Operators of a welding station need six 22 mm control devices on the side of a steel column: one emergency stop with a 40 mm head and five buttons with 30 mm bezels. The panel closes an opening 62 mm wide and 305 mm high; from its centre, M5 threads lie at x = ±41 and y = ±52.5 and ±157.5 mm. Behind each device sits a contact block 30 mm wide and 40 mm high, and the stop must survive a 500 N blow; the yearly need is 40.

Six devices in one column suit the tall opening. At 50 mm pitch their contact blocks are 10 mm apart and take up 5 × 50 + 40 = 290 mm of the 305 mm height. The stop's head clears the next bezel by 50 − 20 − 15 = 15 mm, enough to strike it without pressing the neighbour.

The plate is 100 × 345 mm, so it overlaps the opening by 19 mm at the sides and 20 mm at the ends. It is laser-cut from 3 mm S235. For a 500 N blow across the 62 mm span, the 27.6 mm of steel left beside a hole sees about 7,750 / 41 = 190 MPa, below yield.

The device holes are 22.4 mm and the eight screw holes 5.5 mm. All are cut in the same pass as the outline. White paint sets the panel off from the column, but alone would leave the emergency stop without the yellow background that ISO 13850 asks for. So a yellow disc of 60 mm with a 22.4 mm hole is clamped under the stop's bezel. It shows 10 mm of yellow all round the 40 mm head, and clears the next bezel by 50 − 30 − 15 = 5 mm. The disc is a separate piece, ordered with the stop; the model below holds only the plate.

CAD program (CadQuery, mm):

```python
"""Button plate."""

import cadquery as cq

SIDES = (-1, 1)
CLEAR = {3: 3.4, 4: 4.5, 5: 5.5, 6: 6.6, 8: 9, 10: 11, 12: 13.5, 16: 18}
PANEL = dict(w=100, h=345, t=3, pitch=50)


def row(count, pitch):
    return [(k - (count - 1) / 2) * pitch for k in range(count)]


PANEL_SCREWS = [(s * 41, v) for s in SIDES for v in row(4, 105)]

plate = (
    cq.Workplane("XY")
    .box(PANEL["w"], PANEL["h"], PANEL["t"], centered=(True, True, False))
    .edges("|Z")
    .fillet(3)
)
plate = (
    plate.cut(
        cq.Workplane("XY")
        .pushPoints(PANEL_SCREWS)
        .circle(CLEAR[5] / 2)
        .extrude(PANEL["t"])
    )
    .cut(
        cq.Workplane("XY")
        .pushPoints([(0, v) for v in row(6, PANEL["pitch"])])
        .circle(11.2)  # IEC 60947-5-1, 22 mm; a yellow disc goes under the stop's bezel
        .extrude(PANEL["t"])
    )
)

result = plate
```
